The shaft carries a wiper motor's armature and ends in the worm that drives the output wheel. Positions are from the worm's middle, positive toward the motor.
- Wheel: 66 acetal teeth on a right-hand helix of 7.64 degrees, module 1.25, 20 degrees, 12 mm face, tooth 2.43 mm thick at the pitch circle; axis 46.47 mm away.
- Bush, 6 mm bore: -25.5 to -19.5. It should only prop the worm under load. A thrust pad stands at -26.
- Ball bearing, 12 mm bore: 41 to 49, fitted over the worm's end, with a 1 mm clip for an 8 mm groove on each side.
- From the other end: commutator, 11.98 mm bore, 53 to 69.5; lamination pack and insulators, 10 mm bore, 69.5 to 134.5.
- Self-aligning bush, 6 mm bore: 144.7 to 157.7.

A jam puts 1,000 N along the shaft and 430 N across it at the worm. Speed reaches 4,000 rpm, in grease. Make 500,000 a year.

Everything follows from the order of fitting. The bearing has to pass the worm, so the worm's outside is 11.9 mm. The commutator and pack come from the other end, so the shaft steps down that way: 12.01 mm seat, 10.1 mm knurl, 5.97 mm journal.

The worm has one start on a 9.4 mm pitch diameter, which leaves a 6.3 mm root. Bending there in a jam is (430 x 15 + 1,000 x 4.7 x 0.67) / 24 mm³, about 400 MPa. I therefore use 42CrMo4 bar, already quenched and tempered to 30 HRC. It is turned, the thread cut, and the seats ground; the thread is polished to spare the plastic wheel. A 6.2 mm neck behind the worm lets the cutter run out.

The steel thread is only 1.33 mm thick, to leave room for the thick plastic tooth. The tip is 5.9 mm, so its bush touches only when the worm bends. Two 8 mm grooves hold the bearing's clips.

The model, in CadQuery:

```python
"""Armature shaft."""

from math import asin, cos, degrees, pi, radians, tan
import cadquery as cq

MODULE = 1.25
PRESSURE = 20
WORM_D = 9.4
THINNING = 0.65  # comes off the steel thread and goes to the plastic tooth
HELIX = degrees(asin(MODULE / WORM_D))
LEAD = pi * MODULE / cos(radians(HELIX))
WORM_R = WORM_D / 2 + MODULE
WORM_ROOT = WORM_D / 2 - 1.25 * MODULE
FLOOR = 49
BEARING_W = 8
BEARING_AT = FLOOR - BEARING_W
SHAFT_TIP, WORM_HALF, NECK_END, SHAFT_STEP, SHAFT_END = -26, 13, 19, 140, 157
JOURNAL_D, NECK_D, SEAT_D, KNURL_D = 6, 6.2, 12.01, 10.1
RUN_PLAY = 0.06
TIP_PLAY = 0.1
CLIP_D = 8
CLIP_GROOVE = 1.05
COMMUTATOR_END = 69.5


def half(r):
    return LEAD / 4 + THINNING / 2 + (r - WORM_D / 2) * tan(radians(PRESSURE))


tip, neck, tail = (JOURNAL_D - TIP_PLAY) / 2, NECK_D / 2, (JOURNAL_D - RUN_PLAY / 2) / 2

groove = (
    cq.Workplane("XZ")
    .polyline([(r, s * half(r)) for r, s in ((WORM_ROOT, -1), (WORM_R + 0.3, -1), (WORM_R + 0.3, 1), (WORM_ROOT, 1))])
    .close()
    .sweep(cq.Wire.makeHelix(LEAD, LEAD, WORM_D / 2), isFrenet=True)
)

part = (
    cq.Workplane("XZ")
    .polyline([
        (0, SHAFT_TIP), (tip - 0.3, SHAFT_TIP), (tip, SHAFT_TIP + 0.3), (tip, -WORM_HALF - 1), (WORM_R, 2 - WORM_HALF),
        (WORM_R, WORM_HALF - 2), (neck, WORM_HALF + 1), (neck, NECK_END), (WORM_R, NECK_END + 3), (WORM_R, BEARING_AT - 0.5),
        (SEAT_D / 2, BEARING_AT - 0.5), (SEAT_D / 2, COMMUTATOR_END - 0.5), (SEAT_D / 2 - 0.3, COMMUTATOR_END),
        (KNURL_D / 2, COMMUTATOR_END), (KNURL_D / 2, SHAFT_STEP - 2),
        (tail, SHAFT_STEP), (tail, SHAFT_END - 0.5), (tail - 0.5, SHAFT_END), (0, SHAFT_END),
    ])
    .close()
    .revolve(360, (0, 0), (0, 1))
)
for z in (BEARING_AT - CLIP_GROOVE, BEARING_AT + BEARING_W):
    part = part.cut(cq.Workplane("XY", origin=(0, 0, z)).circle(CLIP_D).circle(CLIP_D / 2).extrude(CLIP_GROOVE))
for k in range(-4, 4):
    part = part.cut(groove.translate((0, 0, k * LEAD)))

result = part
```
